A hardened steel worm drives this toothed ring at 30 : 1, with 30 mm between the axes; the worm has one right-hand start, module 1.5, a 20° pressure angle, a 15 mm pitch diameter and an 18 mm tip diameter. From the mid-plane of the teeth, the iron hub inside offers a 28.05 mm seat from -6 to 12.7, a 33 mm collar at -6 and a 5 mm key from -5 to 11 that stands 2 mm proud, while a bearing at +13 must be met on its inner ring only, as its outer ring begins at 40 mm diameter. It runs in oil at 100 rpm with 37 N m at peak, 5,000 are made a year, and the shop's hobbing machine feeds only across a wheel's face.

Sliding on hardened steel calls for bronze: phosphor bronze, turned from centrifugally cast tube. Thirty teeth of module 1.5 give a 45 mm pitch diameter.

A hob fed across the face would cut straight teeth, which touch the worm at a point. The teeth are milled on an indexing head instead, with flanks that follow the worm's sweep over the 12 mm width, so they bear along a line. The roots clear the worm's tips by 0.375 mm and are 1.6 mm wide for an end mill. Backlash is 0.22 mm.

The 28 mm bore presses on by 0.05 mm, but the key is sized to carry everything: 37 / 0.014 / (11 x 2) = 120 MPa. Its keyway lies under a tooth, with 4.1 mm of bronze up to the root circle. A 40 mm boss runs out to the bearing at +13, and its 2.5 mm chamfer brings the end face down to 35 mm, clear of the outer ring.

CAD program (CadQuery, mm):

```python
"""Wheel rim. Its throat, roots and flanks wrap the worm, so that the teeth bear along a line. Keyed, and shut in between the hub's collar and a bearing's inner ring, instead of cast on"""

from math import acos, atan2, cos, degrees, hypot, pi, radians, sin, sqrt, tan
import cadquery as cq

CENTRES = 30
LEAD_IN = 0.5
EDGE = 0.3
MODULE, TEETH, PRESSURE_ANGLE = 1.5, 30, 20
LEAD = pi * MODULE
WHEEL_PITCH_D = MODULE * TEETH
WORM_PITCH_D = 2 * CENTRES - WHEEL_PITCH_D  # a lead angle of 5.7 degrees
WORM_TIP_D = WORM_PITCH_D + 2 * MODULE
BACKLASH = 0.22
RIM_WIDTH, RIM_BORE, RIM_D = 12, 28, 48.6
RIM_CHAMFER = 1.5
RIM_BOSS_D = 40
RIM_BOSS_CHAMFER = 2.5
THROAT_D = WHEEL_PITCH_D + 2 * MODULE
THROAT_R = CENTRES - THROAT_D / 2
WHEEL_ROOT_ARC, WHEEL_ROOT_GAP = WORM_TIP_D / 2 + 0.25 * MODULE, 1.6  # the roots clear the worm's tips, and are wide enough for an end mill
RIM_KEY = (5, 16, 3, 2.3)
OUTPUT_BEARING_Z = 13
SHOULDER_R = 0.8


def polar(radius, angle):
    return radius * cos(radians(angle)), radius * sin(radians(angle))


def lean(height, angle):
    return height * tan(radians(angle))


def wheel_root(z):
    """Radius of the wheel's root at z from its mid-plane."""
    return CENTRES - sqrt(WHEEL_ROOT_ARC**2 - z**2)


def flank_angle(radius, z, side):
    """From the middle of a tooth gap to one flank: the farthest that the worm's thread, with its backlash, reaches on this radius as the wheel rolls past it."""
    advance = lambda depth: LEAD * atan2(z, depth) / (2 * pi)
    arc, pitch = acos(min(wheel_root(z) / radius, 1)), WHEEL_PITCH_D / 2
    reached = [side * advance(CENTRES - radius) / pitch + WHEEL_ROOT_GAP / 2 / radius]
    for k in range(-50, 51):
        at = arc * k / 50
        depth = CENTRES - radius * cos(at)
        half_thread = LEAD / 4 + BACKLASH / 2 - lean(hypot(depth, z) - WORM_PITCH_D / 2, PRESSURE_ANGLE)
        reached.append(side * (at - (radius * sin(at) - side * half_thread - advance(depth)) / pitch))
    return side * degrees(max(reached))


def gap_section(z):
    """The tooth gap on +X, at z from the mid-plane."""
    root, mouth = wheel_root(z), RIM_D / 2 + EDGE
    radii = [root + (mouth - root) * share for share in (0, 0.12, 0.25, 0.4, 0.6, 0.8, 1)]
    first, second = ([polar(radius, flank_angle(radius, z, side)) for radius in radii] for side in (-1, 1))
    return (
        cq.Workplane("XY", origin=(0, 0, z))
        .spline(first)
        .lineTo(*second[-1])
        .spline(second[-2::-1], includeCurrent=True)
        .close()
        .val()
    )


reach = RIM_WIDTH / 2 + EDGE
gap = cq.Solid.makeLoft([gap_section(reach * k / 4) for k in range(-4, 5)])
gaps = cq.Workplane("XY").polarArray(0, 180 / TEETH, 360, TEETH).eachpoint(gap)

bore_r, rim_r, boss_r, side_z = RIM_BORE / 2, RIM_D / 2, RIM_BOSS_D / 2, RIM_WIDTH / 2
turned = (
    cq.Workplane("XZ")
    .moveTo(bore_r + LEAD_IN, -side_z)
    .lineTo(rim_r - RIM_CHAMFER, -side_z)
    .lineTo(rim_r, -side_z + RIM_CHAMFER)
    .lineTo(rim_r, side_z - RIM_CHAMFER)
    .lineTo(rim_r - RIM_CHAMFER, side_z)
    .lineTo(boss_r + SHOULDER_R, side_z)
    .tangentArcPoint((boss_r, side_z + SHOULDER_R), relative=False)
    .lineTo(boss_r, OUTPUT_BEARING_Z - RIM_BOSS_CHAMFER)
    .lineTo(boss_r - RIM_BOSS_CHAMFER, OUTPUT_BEARING_Z)
    .lineTo(bore_r + LEAD_IN, OUTPUT_BEARING_Z)
    .lineTo(bore_r, OUTPUT_BEARING_Z - LEAD_IN)
    .lineTo(bore_r, -side_z + LEAD_IN)
    .close()
    .revolve(360, (0, 0, 0), (0, 1, 0))
)
throat = cq.Workplane(obj=cq.Solid.makeTorus(CENTRES, THROAT_R))
keyway = cq.Workplane("XY").box(bore_r + RIM_KEY[3], RIM_KEY[0], 2 * OUTPUT_BEARING_Z, centered=(False, True, True))

result = turned.cut(throat).cut(gaps).cut(keyway)
```
